On the back of a toy quadcopter, a black panel sits in a coloured surround. This part is the surround, and it carries the panel. x is right, y toward the tail, z up from the floor.

- The panel's underside is curved: radius 53 mm along the back with its crest at y = -8, z = 22, and 20 mm across. The panel is about 7.9 x 20.8 mm and 1 mm thick, and is glued to this part.
- Panel holes of 1.5 mm that must show the surround's colour: (±2.5, 0.1), (±2.5, 6.7), (0, 2.4), (0, 5.7), (0, 9.0).
- Panel holes that must pass air: (±2.5, -3.2), (±2.5, 3.4).
- A button with a 5.7 mm flange comes up from below at (0, -6.9) and stops under the panel.
- Shell window: 9.6 x 22.5 mm at z = 23, centred on y = 0.3, 1° narrower downward.
- Shell pins: 1.2 mm, pointing down at (±5.9, -3.2) and (±5.9, 3.6), from pads that end 1.05 mm below the curved surface. They are headed hot.
- Keep above z = 16.5, over the circuit board.

The panel needs a seat, and the seat has to hang from pins inside the shell, so the part is a small inverted tray with a flange. It is moulded in coloured ABS, about 1 mm thick.

Its top follows the panel's curve. The outline, 9.3 x 22.2 mm at its base, leaves a rim of about 0.65 mm showing round the panel. Seven studs of 1.3 mm rise 0.9 mm into the holes that show colour, so they locate the panel as well and stay just below its face. Four 1.1 mm holes pass the air.

A hole of about 5.9 mm lets the button's flange through from below, and the panel then stops it. The flange, about 14.4 mm across, lies 1.05 mm under the curved surface against the shell's pads. Its four 1.4 mm holes take the pins. The tail end is trimmed level at z = 16.7 to clear the board.

The part in build123d (millimetres):

```python
"""Panel bezel. The green tray under the top panel: its rim shows round the panel, its studs in the panel's holes."""

from math import cos, radians, sin, tan
from build123d import *

WALL = 1
DRAFT = 1
BORE_DRAFT = 0.6
PLAY = 0.1  # a side, between mouldings that drop into each other
CROWN_Z, CROWN_Y, CROWN_R, CROWN_ACROSS_R = 22, -8, 53, 20
BEZEL_W = 9.3
BEZEL_FRONT = -10.8
BEZEL_REAR = 11.4
BEZEL_CORNER = 3
FLANGE_SINK, FLANGE_W, FLANGE_L, BEZEL_FLOOR = 1.05, 14.5, 10.4, 16.7
BEZEL_PINS = [(x, y) for x in (-5.9, 5.9) for y in (-3.2, 3.6)]  # heat staked
PIN_D = 1.2
DOT_D, DOT_PITCH, DOT_ROW = 1.5, 3.3, 2.5
SIDE_DOTS, MIDDLE_DOTS = -3.2, 2.4  # where each row begins
STUDS = [(x, SIDE_DOTS + k * DOT_PITCH) for x in (-DOT_ROW, DOT_ROW) for k in (1, 3)] + [(0, MIDDLE_DOTS + k * DOT_PITCH) for k in range(3)]
VENTS = [(x, SIDE_DOTS + k * DOT_PITCH) for x in (-DOT_ROW, DOT_ROW) for k in (0, 2)]
BUTTON_Y = -6.9
BUTTON_FLANGE_D = 5.7
BOARD_T, BOARD_Z = 0.8, 15
BOARD_TOP = BOARD_Z + BOARD_T


def post(d, z_from, z_to, draft=DRAFT, at=(0, 0)):
    """A round post, d across at z_from, that narrows by its draft toward z_to."""
    plane = Plane((*at, z_from), z_dir=(0, 0, z_to - z_from))
    length = abs(z_to - z_from)
    return Solid.make_cone(d / 2, d / 2 - length * tan(radians(draft)), length, plane) if draft else Solid.make_cylinder(d / 2, length, plane)


def prism(width, length, corner, z_from, z_to, draft=DRAFT, at=(0, 0)):
    """A block with round corners, of that size at z_from, that narrows by its draft toward z_to."""
    if draft < 0:
        grow = abs(z_to - z_from) * tan(radians(-draft))
        return prism(width + 2 * grow, length + 2 * grow, corner and corner + grow, z_to, z_from, -draft, at)
    with BuildPart() as block:
        with BuildSketch(Plane((*at, z_from), x_dir=(1, 0, 0), z_dir=(0, 0, z_to - z_from))):
            RectangleRounded(width, length, corner) if corner else Rectangle(width, length)
        extrude(amount=abs(z_to - z_from), taper=draft)
    return block.part


def crown(top, bottom=-8):
    """The layer between two surfaces that run parallel to the top panel's seat, that far above it."""
    spread = radians(35)
    arc = lambda lift: [((CROWN_ACROSS_R + lift) * sin(t), CROWN_R - CROWN_ACROSS_R + (CROWN_ACROSS_R + lift) * cos(t))
                        for t in (spread * k / 3 for k in range(-3, 4))]
    with BuildPart() as layer:
        with BuildSketch(Plane.XZ):
            with BuildLine():
                Spline(arc(top))
                Spline(arc(bottom))
                Line(arc(top)[0], arc(bottom)[0])
                Line(arc(top)[-1], arc(bottom)[-1])
            make_face()
        revolve(axis=Axis.X, revolution_arc=60)
    return Pos(0, CROWN_Y, CROWN_Z - CROWN_R) * Rot(X=-35) * layer.part


def bezel_prism(grow, z_from, z_to, draft=DRAFT):
    """The bezel's outline, grown all round."""
    return prism(BEZEL_W + 2 * grow, BEZEL_REAR - BEZEL_FRONT + 2 * grow, BEZEL_CORNER + grow, z_from, z_to, draft,
                 (0, (BEZEL_FRONT + BEZEL_REAR) / 2))


low, bottom = BOARD_TOP, -FLANGE_SINK - WALL
with BuildPart() as bezel:
    add(bezel_prism(0, low, CROWN_Z + 1, BORE_DRAFT) & crown(0, bottom - 0.2))
    add(prism(FLANGE_W, FLANGE_L, 1, low, CROWN_Z, DRAFT, (0, (BEZEL_FRONT + BEZEL_REAR) / 2)) & crown(-FLANGE_SINK, bottom - 0.4))
    add([post(DOT_D - 2 * PLAY, low, CROWN_Z + 2, 0, at) & crown(WALL - 0.1, -WALL / 2) for at in STUDS])
    add(crown(bottom), mode=Mode.SUBTRACT)
    split(bisect_by=Plane.XY.offset(BEZEL_FLOOR))
    add(bezel_prism(-WALL, low, CROWN_Z + 1, BORE_DRAFT) & crown(-WALL), mode=Mode.SUBTRACT)
    add(post(BUTTON_FLANGE_D + 3 * PLAY, low, CROWN_Z + 1, BORE_DRAFT, (0, BUTTON_Y)), mode=Mode.SUBTRACT)
    add([post(DOT_D - 0.4, low, CROWN_Z + 1, 0, at) for at in VENTS], mode=Mode.SUBTRACT)
    add([post(PIN_D + 2 * PLAY, low, CROWN_Z + 1, 0, at) for at in BEZEL_PINS], mode=Mode.SUBTRACT)

result = bezel.part
```
